Design the nut that clamps an air cylinder's cover to a steel oil tube and also keeps the tube's rod seal in. Measure downward from the cover's underside, where the nut seats.

The tube has an M22 × 1 thread and ends at 6 mm. Inside it, an 18 mm guide bush with a 13 mm bore ends at 6.5 mm; the seal above pushes it down with 3.2 kN. The cover adds 3.5 kN in the same direction. A 13 mm rod slides through the middle.

The seat lies in a recess 33 mm across and 3 mm deep, with open room below. An air piston comes up from underneath, and its rubber bumper, 27 mm across, must be stopped at exactly 9 mm.

It is tightened from below, down an 80 mm bore. We build 600 guns a year, one nut in each.

One piece has three jobs here: nut, seal retainer and piston stop. The stop fixes its height at 9 mm.

It is turned from free-cutting steel, which cuts fast and is strong enough, and zinc plated. The outside is a 27 mm hexagon. Its corners reach 31.2 mm, so they clear the 33 mm recess, and 6 mm of it stands out for a socket.

A lip at the bottom, 2.5 mm thick with a 14 mm hole, holds the guide bush and lets the rod through. The bush loads it with 3.2 kN about 3.2 mm inside its root. Spread over the 70 mm round the root, that bends it to roughly 140 MPa.

Above the lip a 22.4 mm relief, 2 mm high, gives the threading tool its run-out. The remaining 4.5 mm of M22 × 1 carries 6.7 kN, about 30 MPa in shear. The flat underside meets the bumper.

The part in build123d (millimetres):

```python
"""Ring nut. z points up; the cover's underside, where the nut seats, is at z = 94, and the piston stop 9 mm below it at z = 85."""

import math
from collections import namedtuple
from build123d import *

Turned = namedtuple("Turned", "outer inner threads", defaults=(None, ()))
Thread = namedtuple("Thread", "male d pitch start end")
AIR_STROKE = 62.5
PISTON_TOP = 20.5
BUMPER_T = 2
COVER_TOP = 98
NUT_TOP = 94
RAM_D = 13
NUT_BOTTOM, NUT_LIP, NUT_AF = PISTON_TOP + BUMPER_T + AIR_STROKE, 2.5, 27
TUBE_D = 22
RING_NUT = Turned((NUT_BOTTOM, ((NUT_AF, 31.4), NUT_BOTTOM + 1.3), (31.4, NUT_TOP - 1.3), ((31.4, NUT_AF), NUT_TOP)),
                  (NUT_BOTTOM, (RAM_D + 1, NUT_BOTTOM + NUT_LIP, 0.3, 0), (TUBE_D + 0.4, NUT_BOTTOM + NUT_LIP + 2), (TUBE_D, NUT_TOP)),
                  [Thread(False, TUBE_D, 1, NUT_BOTTOM + NUT_LIP + 2, NUT_TOP)])


def corners(contour, bore=False):
    """A contour's corners as (diameter, z, radius of the crown that leads there)."""
    z, out, sign = contour[0], [], 2 if bore else -2
    for d, end, *breaks in contour[1:]:
        first, last, *crown = d if isinstance(d, tuple) else (d, d)
        a, b = breaks or (0, 0)
        points = [(first + sign * a, z, 0), (first, z + a, 0), (last, end - b, crown[0] if crown else 0), (last + sign * b, end, 0)]
        for p in points:
            if not out or math.dist(p[:2], out[-1][:2]) > 1e-9:
                out.append(p)
        z = end
    return out


def half_section(piece):
    """The face that a turned piece is revolved from."""
    outer = corners(piece.outer)
    inner = corners(piece.inner, True) if piece.inner else [(0, outer[0][1], 0), (0, outer[-1][1], 0)]
    ring = outer + inner[::-1] + outer[:1]
    edges = []
    for a, b in zip(ring, ring[1:]):
        p, q = Vector(a[0] / 2, 0, a[1]), Vector(b[0] / 2, 0, b[1])
        if b[2]:
            bulge = b[2] - math.sqrt(b[2] ** 2 - (q - p).length ** 2 / 4)
            edges.append(Edge.make_three_point_arc(p, (p + q) / 2 + Vector((q - p).Z, 0, (p - q).X).normalized() * bulge, q))
        else:
            edges.append(Edge.make_line(p, q))
    return Face(Wire(edges))


def hexagon(across, start, end):
    with BuildPart() as bar:
        with BuildSketch(Plane.XY.offset(start)):
            RegularPolygon(across / 2, 6, major_radius=False)
        extrude(amount=end - start)
    return bar.part


with BuildPart() as nut:
    revolve(half_section(RING_NUT), Axis.Z)
    add(hexagon(NUT_AF, NUT_BOTTOM, COVER_TOP), mode=Mode.INTERSECT)

result = nut.part
```
